- Second reduction gear of a toy's walking drive. It takes the motion through a gearbox wall. Positions run along its shaft from the face of the first bearing post.
- Shaft: 2 mm steel, fixed. The second post's face is at 13.1.
- Driven by: a 10-tooth pinion, profile shift +0.3, from -0.25 to 2.75.
- Wall: from 2.85 to 4.35, with an 8.6 mm hole round the shaft. The gear is fitted through it from the first post's side.
- Drives: a 30-tooth wheel, profile shift -0.2, from 10.15 to 12.35.
- Both meshes: module 0.5, 20 degrees, 10.07 mm centres.
- 1,170 r/min both ways; 4.4 mN m running and 15 mN m at stall.
- Greased, indoors; 30,000 a year.

The centre distance fixes the teeth. Forty teeth of module 0.5 need 10 mm, and the other 0.07 is running play. So the gear has 30 teeth at the first post and 10 at the far end, with the profile shifts that match its partners.

Between them runs an 8 mm hub, which clears the wall's hole by 0.3 mm all round. The pinion is about 6.3 mm over its tips, so it passes through the hole at assembly. The gear is 12.8 mm long and has 0.3 mm of end play.

The pinion's teeth are 3.2 mm wide and overlap the driven wheel on both sides. At stall they carry 15/2.5 = 6 N. Over 2.2 mm of contact, with a form factor near 0.25, that is about 22 MPa, which acetal stands.

I mould wheel, hub and pinion in one piece, so nothing can slip between them. A ring-shaped recess 0.9 mm deep thins the wheel beside the hub. The bore is 2.1 mm.

CAD program (build123d, mm):

```python
"""Long gear."""

import functools
import math
from build123d import *

ARC = "arc"  # marks the middle point of an arc in an outline
DRAFT, LEAST_DRAFT = 1.0, 0.6  # degrees
LEAD_IN = 0.3  # chamfer at the mouth of a bore
MODULE = 0.5
PRESSURE_ANGLE = 20
BACKLASH = 0.05
PINION_SHIFT = 0.3
WHEEL_SHIFT = -0.2
PINION_TIP = 0.95
WHEEL_TIP = 1.05
PINION_TEETH = 10
WHEEL_TEETH = 30
WHEEL_W, PINION_W, LONG_GEAR, HUB_D = 2.2, 3, 12.8, 8
SHAFT_D = 2
GEAR_PLAY = 0.1
GEAR_BORE = SHAFT_D + GEAR_PLAY


def toward(point, length, angle):
    return point[0] + length * math.cos(math.radians(angle)), point[1] + length * math.sin(math.radians(angle))


XY = Plane.XY
XZ = Plane((0, 0, 0), (1, 0, 0), (0, -1, 0))  # sketches in x and z; its levels are -y


def filled(edges):
    face = Face(Wire(edges))
    return face if face.normal_at().Z > 0 else -face


def outline(points):
    """A sketch through corners (u, v), rounded corners (u, v, radius) and middles of arcs (u, v, ARC)."""
    spots, path = [Vector(p[0], p[1]) for p in points], []
    for i, point in enumerate(points):
        kind = point[2] if len(point) > 2 else 0
        if kind in (0, ARC):
            path.append((spots[i], kind == ARC))
            continue
        back, on = (spots[i - 1] - spots[i]).normalized(), (spots[(i + 1) % len(spots)] - spots[i]).normalized()
        half = math.radians(back.get_angle(on)) / 2
        reach, rise = kind / math.tan(half), kind / math.sin(half) - kind
        path += [(spots[i] + back * reach, False), (spots[i] + (back + on).normalized() * rise, True), (spots[i] + on * reach, False)]
    edges = []
    for i, (spot, middle) in enumerate(path):
        after, bent = path[(i + 1) % len(path)]
        if middle:
            edges.append(Edge.make_three_point_arc(path[i - 1][0], spot, after))
        elif not bent and (after - spot).length > 1e-6:
            edges.append(Edge.make_line(spot, after))
    return filled(edges)


def disc(d, at=(0, 0)):
    return Face(Wire.make_circle(d / 2, Plane((at[0], at[1], 0))))


def drafted(sketch, start, end, plane=XY, draft=DRAFT):
    """The sketch extruded from one level of the plane to another, narrowing by its draft."""
    way = plane.z_dir * math.copysign(1, end - start)
    solid = Solid.extrude(plane.offset(start) * sketch.faces()[0], way * abs(end - start))
    walls = [f for f in solid.faces() if abs(f.normal_at().dot(way)) < 1e-6]
    return solid.draft(walls, Plane(plane.offset(start).origin, z_dir=way), draft) if draft else solid


def turned(points, plane=XY):
    """A profile of radii and levels, revolved about the plane's normal."""
    return plane.location * Solid.revolve(XZ * outline(points), 360, Axis.Z)


def pad(sketch, start, end, plane=XY, draft=DRAFT):
    add(drafted(sketch, start, end, plane, draft))


def pegs(d, places, start, end, plane=XY, draft=LEAST_DRAFT):
    add([drafted(disc(d, at), start, end, plane, draft) for at in places])


def holes(d, places, mouth, floor, plane=XY, draft=0):
    add([drafted(disc(d, at), mouth, floor, plane, draft) for at in places], mode=Mode.SUBTRACT)


def lead_ins(d, places, mouth, way, plane=XY, size=LEAD_IN):
    """Chamfers the mouths of bores that run from a level in the given direction."""
    cone = turned([(0, mouth), (d / 2 + size, mouth), (d / 2 - 0.1, mouth + way * (size + 0.1)), (0, mouth + way * (size + 0.1))])
    add([plane.location * Pos(*at) * cone for at in places], mode=Mode.SUBTRACT)


def seats(d, places, mouth, floor, plane=XY, through=False):
    """Bores with a lead-in; at both ends, if they are entered from both."""
    way = math.copysign(1, floor - mouth)
    holes(d, places, mouth, floor, plane)
    lead_ins(d, places, mouth, way, plane)
    if through:
        lead_ins(d, places, floor, -way, plane)


def gear_outline(teeth, shift=0.0, addendum=1.0, dedendum=1.25, backlash=BACKLASH):
    """Involute teeth, the first one centred on +u."""
    angle, pitch = math.radians(PRESSURE_ANGLE), MODULE * teeth / 2
    base, tip, root = pitch * math.cos(angle), pitch + MODULE * (addendum + shift), pitch - MODULE * (dedendum - shift)
    involute = lambda a: math.tan(a) - a
    thick = (MODULE * (math.pi / 2 + 2 * shift * math.tan(angle)) - backlash) / (2 * pitch) + involute(angle)
    half = lambda r: math.degrees(thick - involute(math.acos(min(base / r, 1))))
    low = max(base, root)
    flank = [(root, 0)] * (root < base - 0.02) + [(low, 0), ((2 * low + tip) / 3, ARC), (tip, 0)]
    points = []
    for k in range(teeth):
        middle = 360 * k / teeth
        points += [(*toward((0, 0), r, middle - half(r)), kind) for r, kind in flank]
        points += [(*toward((0, 0), r, middle + half(r)), kind) for r, kind in flank[::-1]]
    return outline(points)


@functools.cache
def pinion_outline(teeth=PINION_TEETH, tip=PINION_TIP):
    return gear_outline(teeth, PINION_SHIFT, tip)


@functools.cache
def wheel_outline(teeth=WHEEL_TEETH):
    return gear_outline(teeth, WHEEL_SHIFT, WHEEL_TIP)


def dish(face, way):
    """Cores a wheel out between its hub and its rim."""
    add(turned([(HUB_D / 2 + 0.1, face), (5.6, face), (5.5, face + way * 0.9), (HUB_D / 2 + 0.2, face + way * 0.9)]), mode=Mode.SUBTRACT)


def gear_bore(start, end, d=GEAR_BORE):
    seats(d, [(0, 0)], start, end, through=True)


with BuildPart() as gear:
    extrude(wheel_outline(), WHEEL_W)
    pegs(HUB_D, [(0, 0)], WHEEL_W, LONG_GEAR - PINION_W - 0.2)
    pad(pinion_outline(), LONG_GEAR - PINION_W - 0.2, LONG_GEAR, draft=0)
    dish(0, 1)
    gear_bore(0, LONG_GEAR)

result = gear.part
```
